- The link between shoulder and elbow of a 10 kg robot arm. The two axes are parallel, 670 mm apart. x runs from the shoulder to the elbow, z along the axes.
- Shoulder reducer: 152 mm pilot, flange seated at z 75, sixteen M8 on 168 mm. Its gears sweep radius 64; the shaft's screw ends at z 108.5.
- Elbow reducer: 123 mm pilot, seat at z 57, sixteen M6 on 134 mm; gears sweep radius 49, screw to z 85.
- Neighbouring housings end 3 mm short of both seats.
- Up to 1,500 N·m at the shoulder, 412 at the elbow.
- End stops press on its narrow sides: 50 mm pads about 155 and 178 mm from the shoulder axis at z 114, 30 mm pads 94 mm from the elbow axis at z 100.
- A 25 mm cable bundle enters on one axis and leaves on the other, away from the reducers. It is clamped midway and must be reachable by hand. Its earth lead ends on an M5 screw inside the shoulder hub.
- Each joint is zeroed by a 6 mm pin on the link's centreline, on the -x side of the axis. At the shoulder it goes through this link into the housing, 109 mm from the axis; at the elbow it goes through the housing's lug into this link, 88 mm from the axis.
- Coolant mist. 400 a year.

Stiffness and a closed way for the cables decide this link, so it is a hollow beam with a hub at each end. Ductile iron is more than twice as stiff as aluminium in the same section, and sand casting with a core forms the hollow.

The beam has 8 mm walls and is 90 mm wide at its narrowest, about 53 mm deep. Its section modulus there is about 39 cm³, so 1,500 N·m gives about 40 MPa. It is widest at the parting line, z 112, close to where the stops press, and drafts 2° to both flat faces.

Each hub has a gear room with its own floor, which keeps grease away from the cables behind it. An 80 mm window on each axis passes the bundle, and a 110 × 38 mm hand hole midway reaches the clamp. Their lids sit on raised pads, so the surface round them can stay as cast.

Both reducer seats face the same way and are machined from one side, which helps keep the axes parallel. Their pilots are bored to H7 in the same setting.

The part in build123d (millimetres):

```python
"""Upper arm."""

import math
from functools import cache
from typing import NamedTuple
from build123d import *

ADD = Mode.ADD
CUT = Mode.SUBTRACT
ARM_LENGTH = 670
STOCK = 3  # left on cast faces for machining
DRAFT, BLEND = 1.5, 3  # of the castings
LEAD = 0.5  # lead-in chamfer
PITCH = {3: 0.5, 4: 0.7, 5: 0.8, 6: 1, 8: 1.25, 10: 1.5, 16: 1.5, 32: 1.5}  # 16 and 32 are gland threads


class Cycloidal(NamedTuple):
    """A two-stage cycloidal reducer; z runs from the carrier's face away from the motor."""
    size: int
    flange_r: float
    body_r: float
    carrier_r: float
    flange: tuple
    length: float
    case_pcd: float
    case_screw: int
    carrier_pcd: float
    carrier_screw: int
    carrier_turns: tuple  # where its pairs of screws lie
    dowel_at: float
    module: float
    teeth: int  # of input gear and one spur gear together
    crank_r: float
    room_r: float
    grams: int

    @property
    def crank_at(self):
        return self.module * self.teeth / 2

    @property
    def pilot(self):
        return self.length + 1 - self.flange[1]

    @property
    def discs(self):
        return self.flange[0] - 5, self.flange[1] - 5


SHOULDER_RV = Cycloidal(60, 91.5, 76, 70, (31, 55), 69.5, 168, 8, 100, 10, (-26, 0, 26), 50, 1, 72, 9, 69, 8900)  # compact type, 600 N m, 1500 at peak
ELBOW_RV = Cycloidal(20, 72.5, 61.5, 52.5, (25, 45), 55, 134, 6, 88, 8, (-26, 0, 26), 44, 0.8, 68, 7, 53, 4700)  # 167 N m, 412 at peak
CASE_SCREWS = 16
CARRIER_WALL = 32
GEAR_ROOM = 21
PORT = 10
PORT_THREAD = 15
ZERO_PIN, ZERO_RIB_R = 6, 7  # axes 1 to 3 are zeroed by a pin through two reamed holes
EARTH_R = 8
SHOULDER_MOTOR_SEAT = -12
SHOULDER_CARRIER = SHOULDER_MOTOR_SEAT + CARRIER_WALL
SHOULDER_ZERO_R = 109
ARM_PARTING, ARM_WALL, ARM_EDGE = 112, 8, 12
ARM_ROWS = [(30, 83), (105, 67), (180, 56), (255, 49), (335, 46), (415, 45), (495, 46), (575, 50), (655, 57)]  # along, half width
ARM_NEAR, ARM_FAR = (91, 86), (152, 134)  # its flat faces at the shoulder and at the elbow
SHOULDER_HUB_R, SHOULDER_HUB_FAR = 102, 160
ELBOW_HUB_R, ELBOW_HUB_FAR = 76, 140
HUB_WINDOW_R = 40
LID_RIM = 14
MID_WINDOW_SPAN, MID_WINDOW_R, MID_WINDOW_X, MID_PAD = 72, 19, 335, 148  # the hand hole at the harness clamp
HUB_PAD_R, MID_PAD_R, MID_PAD_DRAFT = HUB_WINDOW_R + LID_RIM + 2, MID_WINDOW_R + LID_RIM + 1, 2  # under the lids
HUB_PORT_TURNS, HUB_PORT_BEHIND, FIXTURE_PCD = (135, 90), 12.5, 56
ARM_EARTH_X = -28
ARM_EARTH_FACE = 132
SHOULDER_ZERO_Z, ELBOW_ZERO_Z, ELBOW_ZERO_R = (76, 120), 57.5, 9  # rib and boss for the zeroing pins
ELBOW_MOTOR_SEAT = -20
ELBOW_CARRIER = ELBOW_MOTOR_SEAT + CARRIER_WALL
LUG_DOWN = 88


def cos(degrees):
    return math.cos(math.radians(degrees))


def sin(degrees):
    return math.sin(math.radians(degrees))


def tan(degrees):
    return math.tan(math.radians(degrees))


def polar(r, angle):
    return r * cos(angle), r * sin(angle)


def ring(pcd, count, start=0):
    return [polar(pcd / 2, start + 360 * k / count) for k in range(count)]


def corners(w, h, x=0, y=0):
    return [(x + a * w / 2, y + b * h / 2) for a, b in ((1, 1), (-1, 1), (-1, -1), (1, -1))]


def outline(points):
    """A closed outline through (x, y), or (x, y, corner radius)."""
    area = sum(a[0] * b[1] - a[1] * b[0] for a, b in zip(points, [*points[1:], points[0]]))
    with BuildSketch(mode=Mode.PRIVATE) as sketch:
        Polygon(*[p[:2] for p in (points if area > 0 else points[::-1])], align=None)
        for x, y, r in (p for p in points if len(p) > 2):
            fillet(sketch.vertices().sort_by_distance((x, y, 0))[0], r)
    return sketch.sketch


def rectangle(w, h, r=0, x=0, y=0):
    return outline([(*p, r) if r else p for p in corners(w, h, x, y)])


def oval(span, r, x=0, y=0, angle=0):
    with BuildSketch(mode=Mode.PRIVATE) as sketch:
        with Locations((x, y)):
            SlotCenterToCenter(span, 2 * r, rotation=angle)
    return sketch.sketch


def slab(sketch, z0, z1, plane=Plane.XY, mode=ADD, draft=0):
    """Extrudes a sketch from z0 to z1 of the plane; it narrows by the draft on the way."""
    if draft:
        face = sketch.face()
        narrow = Face(face.outer_wire().offset_2d(-abs(z1 - z0) * tan(draft), kind=Kind.INTERSECTION))
        return loft([plane.offset(z0) * face, plane.offset(z1) * narrow], ruled=True, mode=mode)
    return extrude(plane.offset(z0) * sketch, abs(z1 - z0), dir=plane.z_dir * (1 if z1 > z0 else -1), mode=mode)


def turned(profile, plane=Plane.XY, mode=ADD):
    """Revolves a profile of (radius, z) about the plane's z axis."""
    return revolve(plane.location * (Plane.XZ * outline(profile)), Axis(plane.origin, plane.z_dir), mode=mode)


def tube(r0, r1, z0, z1, plane=Plane.XY, mode=ADD):
    return turned([(r0, z0), (r1, z0), (r1, z1), (r0, z1)], plane, mode)


def blend(builder, r, *spots):
    """Fillets the seams of a casting that pass nearest to the spots."""
    fillet([builder.edges().sort_by_distance(spot)[0] for spot in spots], r)


def facing(origin, z_dir, x_dir=None):
    return Plane(origin, x_dir or ((0, 1, 0) if abs(z_dir[0]) > 0.5 else (1, 0, 0)), z_dir)


def radial(origin, turn, slope=0):
    """A plane whose z axis points away from the upright through the origin."""
    return Plane(origin, (*polar(1, turn + 90), 0), (*polar(cos(slope), turn), sin(slope)))


def shifted(x=0, y=0, z=0):
    return Plane.XY.move(Location((x, y, z)))


ALONG = facing((0, 0, 0), (1, 0, 0))  # z runs along a link; x and y are the link's Y and Z
TIP, MID = shifted(ARM_LENGTH), shifted(MID_WINDOW_X)  # in the upper arm
SHOULDER_CASE, ELBOW_CASE = Plane.XY.offset(SHOULDER_CARRIER), TIP.offset(ELBOW_CARRIER)


class Seat(NamedTuple):
    """A round face, bore or groove, from its mouth z0 to its floor z1."""
    name: str
    plane: Plane
    r: float
    z0: float
    z1: float
    open_r: float = 0  # nothing stands inside this radius beforehand
    lead: float = 0
    groove: bool = False  # what lies inside open_r stays


class Pocket(NamedTuple):
    """A flat or pocket with round corners."""
    name: str
    plane: Plane
    w: float
    h: float
    r: float
    z0: float
    z1: float
    at: tuple = (0, 0)


class Holes(NamedTuple):
    """Like holes, from their mouths at z0 to z1."""
    name: str
    plane: Plane
    spots: list
    d: float
    z0: float
    z1: float
    kind: str = "drilled"  # drilled, reamed, tapped, or tapped through
    sink: tuple = ()  # counterbore: diameter, depth
    runs_on: float = 0  # how much further the tap drill goes, into a hollow

    @property
    def way(self):
        return 1 if self.z1 > self.z0 else -1

    @property
    def drill(self):
        """The drill's diameter and depth."""
        deep = abs(self.z1 - self.z0)
        if self.kind.startswith("tapped"):
            return round(self.d - PITCH[self.d] + 0.001, 1), deep + (self.runs_on or 3 * PITCH[self.d] * (self.kind == "tapped"))
        return (self.d - 0.2, deep + 1.5) if self.kind == "reamed" else (self.d, deep)


def machine(features):
    for f in features:
        way = 1 if f.z1 > f.z0 else -1
        if isinstance(f, Seat):
            inner = f.open_r * f.groove
            mouth = [(f.r + f.lead, f.z0), (f.r, f.z0 + way * f.lead)] if f.lead else [(f.r, f.z0)]
            turned([(inner, f.z0), *mouth, (f.r, f.z1), (inner, f.z1)], f.plane, CUT)
        elif isinstance(f, Pocket):
            slab(oval(f.w - f.h, f.r, *f.at) if f.h == 2 * f.r else rectangle(f.w, f.h, f.r, *f.at), f.z0, f.z1, f.plane, CUT)
        else:
            (d, deep), above = f.drill, 2 * (f.kind == "tapped through" and f.d > 10)
            steps = ([f.sink] if f.sink else []) + [(f.d, abs(f.z1 - f.z0))] + [(d, deep)] * (deep > abs(f.z1 - f.z0))
            profile, level = [(0, -above)], -above
            for across, down in steps:
                profile += [(across / 2, level), (across / 2, down)]
                level = down
            with BuildPart(mode=Mode.PRIVATE) as hole:
                turned([(r, f.z0 + way * z) for r, z in [*profile, (0, level)]])
            add([f.plane.location * Pos(*spot) * hole.part for spot in f.spots], mode=CUT)


def port(name, plane, mouth, room_r):
    """A plugged grease port. Each reducer has one on either side, so that new grease drives the old through it."""
    return Holes(name + " grease port", plane, [(0, 0)], PORT, mouth, mouth - PORT_THREAD, "tapped", runs_on=mouth - PORT_THREAD - room_r + 3)


def case_spots(rv):
    return ring(rv.case_pcd, CASE_SCREWS, 180 / CASE_SCREWS)


def case_side(joint, rv, plane, face_r):
    """The seat of a reducer's case."""
    seat = rv.flange[1]
    return [
        Seat(f"{joint} case face", plane, face_r, seat - STOCK, seat, rv.body_r - STOCK),
        Seat(f"{joint} case pilot", plane, rv.body_r, seat, seat + rv.pilot, rv.room_r, 2 * LEAD),
        Holes(f"{joint} case screws", plane, case_spots(rv), rv.case_screw, seat, seat + 2.5 * rv.case_screw, "tapped"),
    ]


def gear_room(rv, start):
    """The cast hollow for a reducer's spur gears and grease, as a profile of (radius, z)."""
    step, floor = rv.flange[1] + rv.pilot - STOCK, rv.length + GEAR_ROOM
    return [(0, start), (rv.body_r - STOCK + 0.6, start), (rv.body_r - STOCK, step), (rv.room_r + 0.5, step), (rv.room_r - 0.5, floor, 4), (0, floor)]


HUBS = [("shoulder", Plane.XY, SHOULDER_RV, SHOULDER_CASE, SHOULDER_HUB_R, SHOULDER_HUB_FAR), ("elbow", TIP, ELBOW_RV, ELBOW_CASE, ELBOW_HUB_R, ELBOW_HUB_FAR)]
HUB_WINDOWS = [(Plane.XY, SHOULDER_HUB_FAR), (TIP, ELBOW_HUB_FAR)]
HUB_LID_SPOTS = ring(2 * HUB_WINDOW_R + LID_RIM, 6, 30)
ARM_LID_SPOTS = ring(MID_WINDOW_SPAN + 2 * MID_WINDOW_R + LID_RIM, 2) + corners(2 * MID_WINDOW_SPAN / 3, 2 * MID_WINDOW_R + LID_RIM)


def arm_beam(wall=0):
    """The waisted beam, widest at its parting and drafted to both flat faces."""
    sections = []
    for x, half in ARM_ROWS:
        share = (x - ARM_ROWS[0][0]) / (ARM_ROWS[-1][0] - ARM_ROWS[0][0])
        near, far = (a + (b - a) * share for a, b in (ARM_NEAR, ARM_FAR))
        side = [(half - wall - (ARM_PARTING - near) * tan(2), near + wall, ARM_EDGE - wall), (half - wall, ARM_PARTING), (half - wall - (far - ARM_PARTING) * tan(2), far - wall, ARM_EDGE - wall)]
        sections.append(ALONG.offset(x) * outline(side + [(-p[0], *p[1:]) for p in side[::-1]]))
    return Solid.make_loft([s.face().outer_wire() for s in sections])


@cache
def upper_arm_form():
    with BuildPart() as form:
        add(arm_beam())
        for _, plane, rv, case, r, far in HUBS:
            seat, waist = case.origin.Z + rv.flange[1] - STOCK, ARM_PARTING + 0.5
            turned([(0, seat), (r, seat), (r + (waist - seat) * tan(DRAFT), waist), (r, far - 2, 12), (HUB_PAD_R + 1, far - 2), (HUB_PAD_R, far + STOCK), (0, far + STOCK)], plane)
            turned(gear_room(rv, rv.flange[1] - STOCK), case, CUT)
        slab(oval(MID_WINDOW_SPAN, MID_PAD_R), ARM_FAR[1], MID_PAD + STOCK, MID, draft=MID_PAD_DRAFT)
        blend(form, 2 * BLEND, (*polar(SHOULDER_HUB_R, 18), ARM_NEAR[0]))
        blend(form, 5, (ARM_LENGTH - ELBOW_HUB_R, 0, ARM_NEAR[1]))
        blend(form, BLEND, (MID_WINDOW_X - MID_WINDOW_SPAN / 2 - MID_PAD_R, 0, sum(ARM_FAR) / 2))
        for end in SHOULDER_ZERO_Z:  # rib and boss for the zeroing pins
            slab(oval(12, ZERO_RIB_R, 6 - SHOULDER_ZERO_R), ARM_PARTING, end, draft=1.1)
        slab(oval(14, ELBOW_ZERO_R, ARM_LENGTH - LUG_DOWN + 7), ARM_NEAR[1] + 3, ELBOW_ZERO_Z, draft=DRAFT)
    return form.part


@cache
def upper_arm_room():
    """The harness way through the beam and behind both gear rooms."""
    with BuildPart() as room:
        add(arm_beam(ARM_WALL))
        for _, plane, rv, case, r, far in HUBS:
            lid = case.origin.Z + rv.length + GEAR_ROOM + ARM_WALL
            turned([(0, 0), (r - 2, 0), (r - 2, lid, 10), (0, lid)], plane, CUT)
            turned([(0, lid - 0.5), (r - 9, lid - 0.5, 6), (r - 9, far - 10, 6), (0, far - 10)], plane)
        for plane, far in HUB_WINDOWS:
            tube(0, HUB_WINDOW_R, ARM_PARTING + 10, far + STOCK, plane)
        slab(oval(MID_WINDOW_SPAN, MID_WINDOW_R), ARM_PARTING + 10, MID_PAD + STOCK, MID)
        tube(0, EARTH_R, ARM_PARTING, ARM_EARTH_FACE + STOCK, shifted(ARM_EARTH_X), CUT)
    return room.part


HUB_PORTS = [port(joint, radial(case.origin + Vector(0, 0, rv.length + HUB_PORT_BEHIND), turn), r + 1, rv.room_r) for (joint, _, rv, case, r, _), turn in zip(HUBS, HUB_PORT_TURNS)]
UPPER_ARM_CUTS = [
    *[f for joint, _, rv, case, r, _ in HUBS for f in case_side(joint, rv, case, r + 3)],
    *HUB_PORTS,
    *[Holes("plugged fixture holes", case, ring(FIXTURE_PCD, 2, 90), PORT, rv.length + GEAR_ROOM + ARM_WALL - 0.5, rv.length + GEAR_ROOM, "tapped through") for _, _, rv, case, _, _ in HUBS],
    Holes("shoulder zeroing pin", Plane.XY, [(-SHOULDER_ZERO_R, 0)], ZERO_PIN, *SHOULDER_ZERO_Z, "reamed"),
    Holes("elbow zeroing pin", TIP, [(-LUG_DOWN, 0)], ZERO_PIN, ELBOW_ZERO_Z, ELBOW_ZERO_Z + 2 * ZERO_PIN, "reamed"),
    Seat("earth face", shifted(ARM_EARTH_X), EARTH_R + 1, ARM_EARTH_FACE + STOCK, ARM_EARTH_FACE),
    Holes("earth screw", Plane.XY, [(ARM_EARTH_X, 0)], 5, ARM_EARTH_FACE, ARM_EARTH_FACE - 11, "tapped"),
    *[Seat("hub lid face", plane, HUB_WINDOW_R + LID_RIM + 5, far + STOCK, far, HUB_WINDOW_R) for plane, far in HUB_WINDOWS],
    *[Holes("hub lid screws", plane, HUB_LID_SPOTS, 5, far, far - 15, "tapped through") for plane, far in HUB_WINDOWS],
    Pocket("arm lid face", MID, MID_WINDOW_SPAN + 2 * (MID_WINDOW_R + LID_RIM + 3), 2 * (MID_WINDOW_R + LID_RIM + 3), 1, MID_PAD + STOCK, MID_PAD),
    Holes("arm lid screws", MID, ARM_LID_SPOTS, 5, MID_PAD, MID_PAD - 17, "tapped through"),
]

with BuildPart() as arm:
    add(upper_arm_form())
    add(upper_arm_room(), mode=CUT)
    machine(UPPER_ARM_CUTS)

result = arm.part
```
